- Purpose: the last stop of a robot's swivel if the control fails. It turns with the turret and meets a fixed lug.
- Datum: the turret's underside, and the vertical swivel axis.
- Socket: a 25 mm H7 hole through a boss 50 mm thick, 131 mm from the axis. On top of the boss is a flat seat 34 mm across, reachable from above.
- Fixed lug: 30 mm wide, reaches 133 mm from the axis; its top is 22 mm below the datum.
- A polyurethane bush, 24.5 x 31 mm and 32 mm long, fits on this part directly under the boss.
- Free depth below the datum: 34 mm.
- Must hold 2,200 N m undamaged, and absorb one crash of 335 J, after which it may be scrap.
- 60 a year.

This pin has two duties: stay straight at the drive's peak, and bend rather than break in a crash. A tough steel suits that better than a hardened one, so it is S355, turned on the bar.

The peak force is 2,200/0.131 = 16.8 kN. Lug and bush touch from 22 to 32 mm below the socket, so I take a lever of 27 mm. A 24.96 mm pin starts to yield at 527 N m, or 19.5 kN.

Fully plastic it resists 894 N m. Bending through 25° then absorbs 894 x 0.436 = 390 J, more than the crash brings.

The pin fills the 50 mm socket and stands out 33 mm, just past the bush. A head 32 mm across and 6 mm thick rests on the boss, so the pin slips in from above; the tight bush keeps it from rising. Once bent it won't draw out whole: it is sawn off below, and the stump lifted by its head.

The model, in build123d:

```python
"""Swivel stop dog. The origin lies on the pin's own axis at the turret's underside, and z points down: the head is at negative z."""

import math
from functools import cache
from types import SimpleNamespace as Sizes
from build123d import *

X = Vector(1, 0, 0)
Y = Vector(0, 1, 0)
LEAD_IN = 0.5
PITCH = {3: 0.5, 4: 0.7, 5: 0.8, 6: 1, 8: 1.25, 10: 1.5, 12: 1.75, 16: 2, 32: 1.5}
PILOT_PLAY = 0.04  # off the diameter of a spigot
SWIVEL_STOP = Sizes(angle=35, r=131, pin=25, head=(32, 6), seat=50, out=33, sleeve=(31, 32), lug=(133, 30), lever=22)


def facing(at, out):
    """The plane through a point that looks along out."""
    out = Vector(out).normalized()
    return Plane(at, x_dir=Y if abs(out.X) > 0.99 else X - out * out.X, z_dir=out)


def outline(points):
    """A sketch through corners (x, y) or (x, y, radius)."""
    if sum(a[0] * b[1] - a[1] * b[0] for a, b in zip(points, points[1:] + points[:1])) < 0:
        points = points[::-1]
    with BuildSketch() as sketch:
        Polygon(*[p[:2] for p in points], align=None)
        for x, y, radius in (p for p in points if len(p) > 2 and p[2]):
            fillet(sketch.vertices().sort_by_distance((x, y, 0))[0], radius)
    return sketch.sketch


def spin(points, plane=Plane.XY, mode=Mode.ADD):
    """Revolves corners (radius, height) about the plane's normal."""
    section = Plane(plane.origin, x_dir=plane.x_dir, z_dir=-plane.y_dir)
    return revolve(section * outline(points), Axis(plane.origin, plane.z_dir), mode=mode)


def raise_up(sketch, plane, low, high, mode=Mode.ADD, taper=0):
    """Extrudes a sketch from low to high along the plane's normal."""
    return extrude(plane.offset(low) * sketch, abs(high - low), dir=plane.z_dir * math.copysign(1, high - low), taper=taper, mode=mode)


def stepped(outside, inside=(), edge=LEAD_IN):
    """The half section of a turned piece. Both contours list (diameter, z) with z rising; square outer corners are chamfered."""
    points = [(d / 2, z) for d, z in outside] + ([(d / 2, z) for d, z in inside[::-1]] or [(0, outside[-1][1]), (0, outside[0][1])])
    section = []
    for before, here, after in zip(points[-1:] + points, points, points[1:] + points[:1]):
        a, b = Vector(here) - Vector(before), Vector(after) - Vector(here)
        size = min(edge, 0.35 * a.length, 0.35 * b.length)
        if here[0] > 0 and size > 0.15 and a.normalized().cross(b.normalized()).Z > 0.95:
            section += [tuple(Vector(here) - a.normalized() * size)[:2], tuple(Vector(here) + b.normalized() * size)[:2]]
        else:
            section.append(here)
    return section


def steps(start, *lengths):
    """A contour of cylinders: where it starts, then (diameter, where it ends) for each."""
    ends = [start] + [z for _, z in lengths]
    return [point for (d, z), before in zip(lengths, ends) for point in ((d, before), (d, z))]


def drill_depth(hole):
    """How deep the full diameter of the drill goes in a blind hole."""
    return hole.depth + (3 * PITCH[hole.d] if hole.kind == "tap" else 1.5)


def hole_section(hole):
    r, top = hole.d / 2, hole.above + 0.01
    points = [(0, top), (r, top)]
    if hole.sunk:
        points = [(0, top), (hole.sunk[0] / 2, top), (hole.sunk[0] / 2, -hole.sunk[1]), (r, -hole.sunk[1])]
    if hole.kind == "seat":
        points = [(0, top), (r + LEAD_IN, top), (r + LEAD_IN, 0), (r, -LEAD_IN)]
    if hole.kind in ("tap", "dowel"):
        core = r - (PITCH[hole.d] / 2 if hole.kind == "tap" else 0.03)
        return points + [(r, -hole.depth), (core, -hole.depth), (core, -drill_depth(hole)), (0, -drill_depth(hole) - core / math.tan(math.radians(hole.point / 2)))]
    return points + [(r, -hole.depth), (0, -hole.depth - r * math.tan(math.radians(31)) * (hole.kind == "blind"))]


@cache
def cutter(section):
    with BuildPart() as tool:
        spin(list(section))
    return tool.part


def machine(features):
    """Takes holes and pockets out of the piece that is being built."""
    for feature in vars(features).values():
        if hasattr(feature, "sketch"):
            raise_up(feature.sketch, feature.plane, -feature.depth, feature.above + 0.01, Mode.SUBTRACT)
        else:
            add([facing(p, feature.out).location * cutter(tuple(hole_section(feature))) for p in feature.spots], mode=Mode.SUBTRACT)


SWIVEL_DOG_SECTION = stepped(steps(-SWIVEL_STOP.seat - SWIVEL_STOP.head[1], (SWIVEL_STOP.head[0], -SWIVEL_STOP.seat), (SWIVEL_STOP.pin - PILOT_PLAY, SWIVEL_STOP.out)), edge=1)
section = SWIVEL_DOG_SECTION
features = None

with BuildPart() as piece:
    spin(section)
    machine(features or Sizes())

result = piece.part
```
